We need the piece that ties together the tops of two bearing uprights on a small indexing head, and steadies a hand-turned clamp screw passing through it.

Take x from the rear face of the rear upright, y from the spindle's centreline, and height from the uprights' tops.
- Uprights: each 18 mm along x and 36 mm wide, centred at x = 9 and x = 51.
- Each has two M5 tapped holes at y = ±12.5, threaded 10 mm deep, and a 2 mm oil way at y = 0.
- Clamp screw: a 7.3 mm stem at x = 34.5, y = -11. Its 12 mm hub turns above, with its underside at 9.4 mm.
- The hand pushes the clamp lever sideways with up to 50 N.
- Oil must be easy to add, and chips must stay out of the oil ways.
- Quantity: 100 a year.

This is a flat tie with holes, so it is milled from 6061-T6 bar with every hole made from the top in one set-up. It covers both uprights at 60 x 36 mm. At 9 mm thick it stays just clear of the turning hub.

Four M5 cap screws sit in counterbores 9 mm across and 5 mm deep, with 4 mm of metal under their heads. The counterbores end 1 mm from the long edges, so the next screw size up would not fit at this spacing.

The stem's hole is 7.4 mm. That is 0.05 mm a side: free to turn, but close enough to steady the stem when the lever is pushed. A small countersink leads the stem in.

Over each oil way is a hole tapped M3. A short set screw closes it against chips and comes out for oiling.

The part in CadQuery (millimetres):

```python
"""Top plate."""

import cadquery as cq

EDGE = 0.3  # edge break
M5_CLEAR, M5_CBORE, M5_SINK = 5.5, 9, 5
UPRIGHT_T = 18
UPRIGHT_W = 36
TOP_L, TOP_T = 60, 9
SPAN = TOP_L - UPRIGHT_T
UPRIGHT_XS = (UPRIGHT_T / 2, UPRIGHT_T / 2 + SPAN)
SCREW_Y = 12.5
PLUG_D = 3  # tapped oil holes
FRAME_SCREWS = [(x, y) for x in UPRIGHT_XS for y in (-SCREW_Y, SCREW_Y)]
CLAMP_X, CLAMP_Y = 34.5, -11
STEM_D = 7.4

top = (
    cq.Workplane("XY")
    .box(TOP_L, UPRIGHT_W, TOP_T, centered=(False, True, False))
    .edges("#Z")
    .chamfer(EDGE)
    .faces(">Z")
    .workplane(origin=(0, 0, TOP_T))
    .pushPoints(FRAME_SCREWS)
    .cboreHole(M5_CLEAR, M5_CBORE, M5_SINK)
    .pushPoints([(x, 0) for x in UPRIGHT_XS])
    .hole(PLUG_D)
    .pushPoints([(CLAMP_X, CLAMP_Y)])
    .cskHole(STEM_D, STEM_D + 2 * EDGE, 90)
)

result = top
```
